The part is a bush that holds a screw-in vacuum nozzle and passes its air, at -0.85 bar, into the body behind. Its datum is the front face of a 3.5 mm aluminium plate with an 8 H7 hole, in which it must stay fixed without any other fastening. Behind the plate the body has a 7 H7 socket, 7 mm deep, for a 5.5 × 1 mm O-ring. In front, the nozzle brings a 10.5 mm barrel and an M5 stud 7.5 mm long. The first 1.5 mm of the stud is a 4 mm neck with a 4 × 1 mm O-ring. The nozzle is tightened to 1 N m by a 2.5 mm hexagon key pushed through from behind. Quantity: 400 yearly.

Every surface is round about one axis, so this is a lathe part. Stainless 303 turns well and gives a thread that outlasts aluminium through nozzle changes.

The shank is 8.05 h7, which makes it 0.020 to 0.050 mm tight in the plate. An 11 mm boss, 5 mm long, stops it against the face and gives the nozzle's barrel a full seat.

Behind the plate a 6.9 mm spigot, 6 mm long, enters the socket with 1 mm left at the bottom. Its groove has a 5.5 mm root, so the ring is squeezed from 1 mm to 0.75 mm. A 5.5 mm bore, 1.8 mm deep, in the boss squeezes the nozzle's ring by the same amount.

The through bore is 3.2 mm, because the key measures 2.9 mm over its corners. The tap drill ends about 0.4 mm before the O-ring groove, which leaves a 1.15 mm wall under the groove.

CAD program (CadQuery, mm):

```python
"""Nozzle sleeve."""

import math
import cadquery as cq

PITCH = {1.2: 0.25, 2: 0.4, 3: 0.5, 4: 0.7, 5: 0.8}  # ISO metric coarse
LEAD_IN = 0.3  # chamfer on bores and spigots
DRILL_POINT = 140
SOCKET_D = 7
PLATE_T = 3.5
BOSS_D, BOSS_L = 11, 5
SHANK_D, SHANK_PRESS = 8, 0.05  # an oversize shank pressed into an H7 seat: this fit alone holds the sleeve, and bears the nozzle's tightening
SPIGOT_L, SPIGOT_PLAY, SPIGOT_GROOVE = 6, 0.1, 3
SLEEVE_BORE = 3.2  # passes the key that turns the nozzle
SPIGOT_RING_D = 5.5
GROOVE_W = 1.5
STUD = 5
SLEEVE_TAP = 8.7
SEAL_BORE_D, SEAL_BORE_L = 5.5, 1.8  # in the sleeve, for the nozzle's O-ring


def point_length(d):
    return d / 2 / math.tan(math.radians(DRILL_POINT / 2))


def tap_drill(d, depth):
    """Diameter and depth of the hole that is drilled for a blind thread."""
    return round(d - PITCH[d], 2), depth + 2 * PITCH[d]


def revolved(points):
    """A closed (radius, z) outline revolved about Z."""
    return cq.Workplane("XZ").polyline(points).close().revolve(360, (0, 0, 0), (0, 1, 0))


def sleeve_outside():
    """(radius, z) from the spigot's end to the boss's face; z = 0 is the shoulder on the plate."""
    spigot, shank, boss = (SOCKET_D - SPIGOT_PLAY) / 2, (SHANK_D + SHANK_PRESS) / 2, BOSS_D / 2
    end, step = -PLATE_T - SPIGOT_L, LEAD_IN - PLATE_T
    return [(spigot - LEAD_IN, end), (spigot, end + LEAD_IN), (spigot, step), (shank - LEAD_IN, step), (shank, step + LEAD_IN),
            (shank, 0), (boss, 0), (boss, BOSS_L - LEAD_IN), (boss - LEAD_IN, BOSS_L)]


def nozzle_bore():
    """The room of the seal bore and the tapped hole, down from z = 0."""
    seal, thread = SEAL_BORE_D / 2, STUD / 2
    drill_d, drill_depth = tap_drill(STUD, SLEEVE_TAP)
    return revolved([
        (0, 0), (seal + LEAD_IN, 0), (seal, -LEAD_IN), (seal, -SEAL_BORE_L),
        (thread, -SEAL_BORE_L), (thread, -SLEEVE_TAP),
        (drill_d / 2, -SLEEVE_TAP - point_length(STUD - drill_d)), (drill_d / 2, -drill_depth),
        (0, -drill_depth - point_length(drill_d)),
    ])


# O-ring groove, seal bore and M5 thread for the nozzle
groove, root = -PLATE_T - SPIGOT_GROOVE, SPIGOT_RING_D / 2
sleeve = (
    revolved([(0, -PLATE_T - SPIGOT_L), *sleeve_outside(), (0, BOSS_L)])
    .cut(revolved([(root, groove), (root, groove - GROOVE_W), (SOCKET_D, groove - GROOVE_W), (SOCKET_D, groove)]))
    .cut(nozzle_bore().translate((0, 0, BOSS_L)))
    .faces(">Z").workplane(origin=(0, 0, BOSS_L)).hole(SLEEVE_BORE)
)

result = sleeve
```
